Front half of a toy robot's right hand. It carries the thumb; the four fingers are one separate hinged piece, and together they hold props of up to 20 g.

Origin: wrist axis at the forearm's end face. x points toward the thumb, y up, z forward from the seam with the rear half.

Wrist: the forearm's end wall is 1.7 thick with a 7.2 hole. Behind it is room 10.8 across, where a rubber foot presses on a 10 mm drum at y = 4. A fixed 60° stop on the body's side fills y 5.45 to 8.9 and comes within 1.85 of the axis. The hand turns ±90°.

Fingers: hinge axis along z at x −1.6, y −24.7. Their barrel ends at z = 9 and a 3.2 pin goes on to 11.3. A tongue 2 thick and 6 long, up to z = 6.6, swings from 45° to 85° above −x and must be stopped at both ends.

The rear half brings screws of 2 × 6 at (−5.4, −12.4), joint at z = 4, and (2.4, −3.8), joint on the seam. At each joint its boss has a socket 4.0 across and 1 deep, and the screw's head bears 2.5 behind the joint.

Loads: 15 N at the palm, y = −15; 0.34 N m at wrist and fingers. 100,000 a year.

A thumb, half a wrist peg and half a finger hinge go into one ABS moulding, so the hand needs only two more mouldings, a rear half and the fingers. The palm is 12.5 mm deep with 1.5 mm walls, trimmed to 1.1 mm at the space behind the thumb.

The wrist peg is split along the seam: a 7.0 neck, a 10 mm drum that the forearm's wall traps, and a 60° sector on top. With the rear half's sector that makes the 120° which gives ±90° against the fixed stop. The 15 N pull puts 0.23 N m on the neck. Even if the two half-rounds slide on each other, that is about 14 MPa.

The finger pin turns in a blind 3.4 hole, so nothing shows in front. The finger tongue moves in a fan-shaped pocket whose sides are its stops.

The thumb begins 4 mm in front of the seam and is hollow from behind, so the mould's core reaches into it without a slide. Where the thumb joins the palm, a hollow that stopped at x = 11.6 would leave a lump about 4 mm thick, which would sink. So the hollow runs on to x = 9.3 and ends bluntly beside the palm's wall, which leaves about 2.3 mm at most. Two bosses with 1.6 pilots take the screws; the one whose joint lies at z = 4 is shorter for it.

CAD program (FreeCAD, mm):

```python
"""Right hand front. Drawn as the left one, with the thumb at -x, and mirrored at the end, which brings the thumb to +x."""

import math
import FreeCAD as App
import Part
from FreeCAD import Vector

WALL = 1.7  # shells
DRAFT = 1.5  # degrees, shells
RIB_DRAFT = 0.7  # degrees, bosses and ribs
PLAY = 0.2
STOP_SECTOR, STOP_HUB = 60, 1.6  # the wrist's stop: half angle, inner radius
SMALL = (2, 6, 1.6, 4.4, 4.2)
SPIGOT = 1  # the tip's boss enters the head's boss by this much
SEAT = 2.5  # from the joint to the underside of the screw's head
FINGER_RANGE = (0, 40)
WRIST_D, WRIST_FLANGE, WRIST_DRUM = 7, 10, 5.1
PALM = [(-9, -0.2, 2), (7.3, -0.2, 2), (10.8, -5.5, 5), (12, -14, 8), (9.8, -21.5, 4), (5, -24.5), (-0.4, -22), (-0.6, -16.8, 9), (-3.6, -11.6, 9), (-9.5, -7.8, 1.5)]
HAND_H, HAND_SCREWS = 12.5, [(5.4, -12.4, 4), (-2.4, -3.8, 0)]
HAND_PLATE, HAND_PLATE_W = [(9.6, -5), (11.3, -5.4, 0.6), (12.8, -14, 8), (11.1, -20, 0.6), (9.6, -19.6), (11, -14)], 9.5  # on the back of the hand
THUMB = [(-7, -3.2), (-12.6, -3.3, 1), (-17.9, -6.3, 1.5), (-18.7, -15.3, 3), (-16.4, -20.4, 1.8), (-12.9, -18.6, 1.5), (-12.9, -12, 3), (-9.6, -7.6), (-7, -7)]
THUMB_LOW, THUMB_JOINTS = 4, (-10.4, -15)
KNUCKLE, KNUCKLE_D, KNUCKLE_IN, KNUCKLE_PIN = (1.6, -24.7), 7.6, 9, 3.2
TONGUE, BAR_T, TONGUE_AT = 6, 2, 45  # the fingers' stop


def tan(degrees):
    return math.tan(math.radians(degrees))


def toward(radius, degrees, about=(0, 0)):
    return about[0] + radius * math.cos(math.radians(degrees)), about[1] + radius * math.sin(math.radians(degrees))


def outline(points, z, grow=0):
    """A closed wire at height z through corners (x, y, radius), grown outward by grow."""
    corners = [Vector(p[0], p[1], z) for p in points]
    turn = math.copysign(1, sum(a.x * b.y - a.y * b.x for a, b in zip(corners, corners[1:] + corners[:1])))
    ends = []
    for k, corner in enumerate(corners):
        come, go = (corner - corners[k - 1]).normalize(), (corners[(k + 1) % len(corners)] - corner).normalize()
        bend = math.atan2(come.cross(go).z, come.dot(go))
        out = Vector(come.y + go.y, -come.x - go.x, 0).normalize() * turn
        corner, radius = corner + out * (grow / math.cos(bend / 2)), points[k][2] if len(points[k]) > 2 else 0
        if radius:
            radius = max(radius + grow * math.copysign(1, bend * turn), 0.15)
            reach = radius * math.tan(abs(bend) / 2)
            ends.append([corner - come * reach, corner + (go - come).normalize() * (radius * (1 / math.cos(bend / 2) - 1)), corner + go * reach])
        else:
            ends.append([corner])
    edges = []
    for end, following in zip(ends, ends[1:] + ends[:1]):
        if len(end) == 3:
            edges.append(Part.Arc(*end).toShape())
        edges.append(Part.LineSegment(end[-1], following[0]).toShape())
    return Part.Wire(edges)


def stack(points, *levels):
    """An outline carried along z through levels (z, grow)."""
    return Part.makeLoft([outline(points, z, grow) for z, grow in levels], True, True)


def pad(points, z0, z1, at=None):
    """An outline, true at z0 or at the level named, that narrows toward z1."""
    true = z0 if at is None else at
    return stack(points, (z0, -tan(RIB_DRAFT) * (z0 - true)), (z1, -tan(RIB_DRAFT) * (z1 - true)))


def block(points, high, edge, low=0):
    """An outline raised to that height, with a chamfer round its top."""
    lean = tan(DRAFT) * (high - edge - low)
    return stack(points, (low, 0), (high - edge, -lean), (high, -lean - edge))


def post(x, y, d, z0, z1, draft=RIB_DRAFT):
    """A round feature, d across at z0, that narrows toward z1."""
    return Part.makeCone(d / 2, d / 2 - (z1 - z0) * tan(draft), z1 - z0, Vector(x, y, z0))


def turned(profile, at, way, angle=360):
    """A profile of (radius, distance) turned about an axis; by 180 about y, it is the half above the seam."""
    out = Vector(-1, 0, 0) if abs(way.z) < 0.5 else Vector(1, 0, 0)
    points = [at + way * profile[0][1]] + [at + out * r + way * s for r, s in profile] + [at + way * profile[-1][1]]
    return Part.Face(Part.makePolygon(points + points[:1])).revolve(at, way, angle)


def hollowed(rooms, ribs):
    """The room in a shell, less the bosses and ribs that stand in it."""
    return rooms[0].multiFuse(rooms[1:]).cut(ribs)


def sector(radius, y0, y1, start, end):
    """A stop on the end of a peg along y, from angle to angle; with the rear half's it meets the forearm's fixed stop after a quarter turn either way."""
    face = Part.Face(Part.makePolygon([Vector(0, y0, 0), Vector(radius, y0, 0), Vector(radius, y1 - 0.1, 0), Vector(0, y1, 0), Vector(0, y0, 0)]))
    face.rotate(Vector(0, 0, 0), Vector(0, 1, 0), start)
    return face.revolve(Vector(0, 0, 0), Vector(0, 1, 0), end - start)


def tube(x, y, d, bore, z0):
    """A boss from z0 to the wall, cored down to it."""
    boss = post(x, y, d, z0, z0 + 40, -RIB_DRAFT)
    boss.rotate(Vector(x, y, 0), Vector(0, 0, 1), 90)  # the cone's seam lies toward the wrist's wall
    return boss.cut(post(x, y, bore, z0 - 0.1, z0 + 40.1, 0.55))


def tip_bosses(spots, screw):
    return [tube(x, y, screw[3], screw[2] - 0.1, joint or -2) for x, y, joint in spots]


def spigots(spots, screw):
    r = screw[3] / 2 - 0.3
    return [turned([(r, -0.5), (r, SPIGOT - 0.3), (r - 0.3, SPIGOT)], Vector(*at), Vector(0, 0, -1)) for at in spots]


def pilots(spots, screw):
    return [post(x, y, screw[2] + 0.04, joint - (SPIGOT + 0.5), joint + screw[1] - SEAT + 0.8, 0.55) for x, y, joint in spots]


def tongue_side(angle, across, long, about=KNUCKLE):
    return toward(across, angle + 90, toward(long, angle, about))


def hand_rooms(wall=WALL - 0.2):
    low, high = (TONGUE_AT + a for a in FINGER_RANGE)
    fan = [tongue_side(low, -BAR_T / 2, 2.4), tongue_side(low, -BAR_T / 2, TONGUE + 2.8), tongue_side(high, BAR_T / 2, TONGUE + 2), tongue_side(high, BAR_T / 2, 2.4)]
    thumb = [(-9.3, -5), (-11.6, -5), (-16.3, -7.2), (-17, -15.2), (-15.7, -18.2), (-14.5, -17.6), (-14.5, -11.4), (-10.9, -6.6), (-9.3, -5.8)]  # its blunt end lies beside the palm's wall, so that no lump is left to sink
    return [
        stack(PALM[:4] + [(9.8, -21.5), (-0.6, -20.4)] + PALM[7:], (-0.5, -wall), (HAND_H - wall - 0.8, -wall - 0.3), (HAND_H - wall, -wall - 1)),
        post(*KNUCKLE, KNUCKLE_D + 0.6, -0.8, KNUCKLE_IN),
        pad(fan, -1, KNUCKLE_IN - 2, at=0),
        pad([(-9, 0), (-22, 0), (-22, -23), (-9, -23)], -1, THUMB_LOW),
        pad(thumb, THUMB_LOW - 1, HAND_H - wall - 0.7),
    ]


def hand_half():
    r, stop = WRIST_D / 2, WRIST_DRUM + 2.5
    peg = turned([(r, -1.2), (r, WALL + 0.2), (WRIST_FLANGE / 2, WALL + 0.3), (WRIST_FLANGE / 2, WRIST_DRUM - 0.1), (STOP_HUB, WRIST_DRUM), (STOP_HUB, stop + 0.05), (0.5, stop + 0.1)], Vector(0, 0, 0), Vector(0, 1, 0), 180)
    bar = sector(WRIST_FLANGE / 2 - 0.1, WRIST_DRUM - 1, stop, -STOP_SECTOR, 0)
    knuckle = turned([(KNUCKLE_D / 2, 0), (KNUCKLE_D / 2 - 0.15, HAND_H + 0.2), (KNUCKLE_D / 2 - 0.7, HAND_H + 0.7), (2.4, HAND_H + 0.7), (2.2, HAND_H + 0.4), (1, HAND_H + 0.9)], Vector(*KNUCKLE, 0), Vector(0, 0, 1))
    plate = block([(-7.4, -1.4, 1), (6.8, -1.4, 1), (9.6, -6, 4), (10.6, -13.6), (-0.6, -13.6), (-3.4, -10, 6), (-8, -7, 1)], HAND_H + 0.4, 0.3, HAND_H - 1)
    hand = block(PALM, HAND_H, 1).multiFuse([peg, bar, knuckle, plate, block(HAND_PLATE, HAND_PLATE_W, 0.3), block(THUMB, HAND_H - 0.5, 0.8)])
    hand = hand.cut([Part.makeBox(9, 0.6, 0.9, Vector(-20.5, y - 0.3, HAND_H - 0.9)) for y in THUMB_JOINTS])
    hand = hand.cut(hollowed(hand_rooms(), tip_bosses(HAND_SCREWS, SMALL)))
    hand = hand.multiFuse(spigots(HAND_SCREWS, SMALL))
    hand = hand.cut(pilots(HAND_SCREWS, SMALL))
    hand = hand.cut(Part.makeCylinder((KNUCKLE_PIN + PLAY) / 2, 3.6, Vector(*KNUCKLE, KNUCKLE_IN - 1)))
    return hand.removeSplitter()


result = hand_half().mirror(Vector(0, 0, 0), Vector(1, 0, 0))
Part.show(result)
```
